Both ends of a wound stator need a piece that keeps the end turns off the iron: two a motor, 40,000 a year, the same at either end. Datum: the end of the steel stack, distances away from it.

- Stack: twelve teeth 4.2 wide, from radius 15.3 to a slot floor at 25.9.
- Slot liners stand out 2.5 and need backing toward the rim.
- Coils: 0.6 wire, wound tight over each tooth. They rise to 7.9 near the rim and 5.8 near the bore, and must not slip into the bore, where a rotor 28.3 across turns.
- Ring board: lies at 8, 55.6 across, with three notches 2 wide on a 54.4 circle, each in line with a slot.
- Housing: bore 56. Nothing may touch it.

220 V winding, varnished and baked, running hot.

The piece must insulate, stay stiff when hot and not feed a flame, so it is PBT-GF30 V0, injection moulded with a flat underside.

A rim wall 8 mm high covers the yoke, backs the liners and carries the ring board. It is 55.6 mm across, which leaves 0.2 mm to the housing. Three 1.2 mm pegs on it locate the board.

Each tooth gets a saddle 4.4 mm high with its top edges rounded to R2, so the wire bends over plastic and not over the edge of the steel. The saddle is hollow, to keep the wall even. A cheek 6 mm high at the bore side stops the inner turns, which reach 5.8 mm.

The gate sits on a flat cut 0.6 mm into the rim, behind a slot where the wall is thickest. What is left of the gate stays below the rim and can't touch the housing.

The model, in build123d:

```python
"""End insulator. Its slots lie along x and y."""

from math import cos, radians, sin, tan
from build123d import *

TEETH = 12
HALF_SLOT = 180 / TEETH
TOOTH_W = 4.2
SHOE_AT = 15.3
SLOT_FLOOR = 25.9
LINER_T, LINER_OVER = 0.2, 2.5
WEDGE_PLAY = 0.05
INSULATOR_OD, INSULATOR_H, INSULATOR_WALL, INSULATOR_DRAFT, SADDLE_R = 55.6, 8, 1.3, 0.7, 2
GATE_FLAT = INSULATOR_OD / 2 - 0.6  # behind a slot, where the wall is thickest
CHEEK_FROM, CHEEK_TO, CHEEK_H = 15, 16.6, 6
PEG_D, PEG_H, PEG_PCD, PEG_ANGLES = 1.2, 1.6, 53.8, (15, 135, 255)
END_AT = LINER_OVER - 0.4


def polar(r, angle):
    return r * cos(radians(angle)), r * sin(radians(angle))


def turned(point, angle):
    return tuple(Vector(*point).rotate(Axis.Z, angle))[:2]


def lean(depth, angle):
    return depth * tan(radians(angle))


TOOTH_ANGLES = [360 / TEETH * k for k in range(TEETH)]


def slot_corners(floor=SLOT_FLOOR, inset=0):
    """One side of a stator slot that lies along x: where the tooth's flank begins and where it meets the floor."""
    flank = TOOTH_W / 2 + inset
    return turned((SHOE_AT, -flank), HALF_SLOT), (floor, lean(floor, HALF_SLOT) - flank / cos(radians(HALF_SLOT)))


floor = SLOT_FLOOR + WEDGE_PLAY
saddle_h, corner = END_AT + TOOTH_W / 2 + LINER_T, slot_corners(floor)[1]
with BuildPart() as insulator:
    # The wall covers the yoke, backs the liners' ends and carries the ring board
    with BuildSketch():
        Circle(INSULATOR_OD / 2)
        with Locations((0, GATE_FLAT)):  # a flat sinks the gate's vestige below the rim, clear of the housing
            Rectangle(INSULATOR_OD, INSULATOR_OD, align=(Align.CENTER, Align.MIN), mode=Mode.SUBTRACT)
    extrude(amount=INSULATOR_H, taper=INSULATOR_DRAFT)
    with BuildSketch():
        Polygon(*[turned((corner[0], side * corner[1]), a) for a in TOOTH_ANGLES for side in (-1, 1)], align=None)
    extrude(amount=INSULATOR_H, taper=-INSULATOR_DRAFT, mode=Mode.SUBTRACT)
    # A hollow saddle on each tooth, over which the end turns lie, with a cheek toward the bore
    with BuildPart(mode=Mode.PRIVATE) as tooth:
        with BuildSketch(Plane.YZ.offset(CHEEK_FROM)) as saddle:
            Rectangle(TOOTH_W, saddle_h, align=(Align.CENTER, Align.MIN))
            fillet(saddle.vertices().group_by(Axis.Y)[-1], SADDLE_R)
        extrude(amount=INSULATOR_OD / 2 - INSULATOR_WALL / 2 - CHEEK_FROM)
        with BuildSketch():
            with Locations((CHEEK_FROM, 0)):
                Rectangle(CHEEK_TO - CHEEK_FROM, TOOTH_W, align=(Align.MIN, Align.CENTER))
        extrude(amount=CHEEK_H, taper=INSULATOR_DRAFT)
        with BuildSketch():
            with Locations(((CHEEK_TO + SLOT_FLOOR) / 2, 0)):
                SlotOverall(SLOT_FLOOR - CHEEK_TO, TOOTH_W - 2 * INSULATOR_WALL)
        extrude(amount=saddle_h - INSULATOR_WALL - 0.2, taper=2 * INSULATOR_DRAFT, mode=Mode.SUBTRACT)
    with PolarLocations(0, TEETH, HALF_SLOT):
        add(tooth.part)
    with Locations(*[(*polar(PEG_PCD / 2, a - HALF_SLOT), INSULATOR_H) for a in PEG_ANGLES]):
        Cylinder(PEG_D / 2, PEG_H, align=(Align.CENTER, Align.CENTER, Align.MIN))

result = insulator.part
```
